- One ring must seal an air piston against pressure from either side: 1.0 MPa working, 1.5 MPa proof.
- Groove: 54 mm root diameter, 3 mm wide, in a piston 62.4 mm across.
- Bore: 63 mm, honed and hard anodised, greased with lithium soap.
- Sliding speed up to 1 m/s over a 75 mm stroke.
- At assembly it enters through a cone that starts at 65.4 mm.
- −10 to 60 °C; fluoropolymers are barred.
- Annual need: 6,000, one per cylinder.

Nitrile suits the grease and the temperature, and it avoids fluoropolymer. The ring is pressed in a mould.

A solid square ring would rub over its full width. This section has a foot 2.6 mm wide that stands square in the groove, a 2 mm web and a round crown of 1 mm radius, so only a narrow band touches the bore. Being symmetrical, it seals both ways.

It is 5.1 mm high in a 4.5 mm space, a squeeze of 0.6 mm or 12 %. The section fills 10.5 of the 13.5 mm² available, which leaves room for the squeezed rubber and for grease. The 53.6 mm inside diameter stretches slightly onto the 54 mm root.

The mould parts 45° off the crown, so no flash lies on the sealing band.

The model, in build123d:

```python
"""Piston seal."""

from build123d import *

GROOVE_ROOT = 54  # root diameter of the seal's groove
SEAL_D, SEAL_W, SEAL_WAIST, SEAL_FOOT = 63.8, 2.6, 2, 1.2
SIDE_PLAY = 0.2  # here, how much smaller the free ring's inner radius is than the root's

root, crown = GROOVE_ROOT / 2 - SIDE_PLAY, (SEAL_D - SEAL_WAIST) / 2
with BuildPart() as seal:  # drawn free: a broad foot, a thin web and a round crown
    with BuildSketch(Plane.XZ):
        with Locations((root, 0)):
            Rectangle(SEAL_FOOT, SEAL_W, align=(Align.MIN, Align.CENTER))
            Rectangle(crown - root, SEAL_WAIST, align=(Align.MIN, Align.CENTER))
        with Locations((crown, 0)):
            Circle(SEAL_WAIST / 2)
    revolve(axis=Axis.Z)

result = seal.part
```
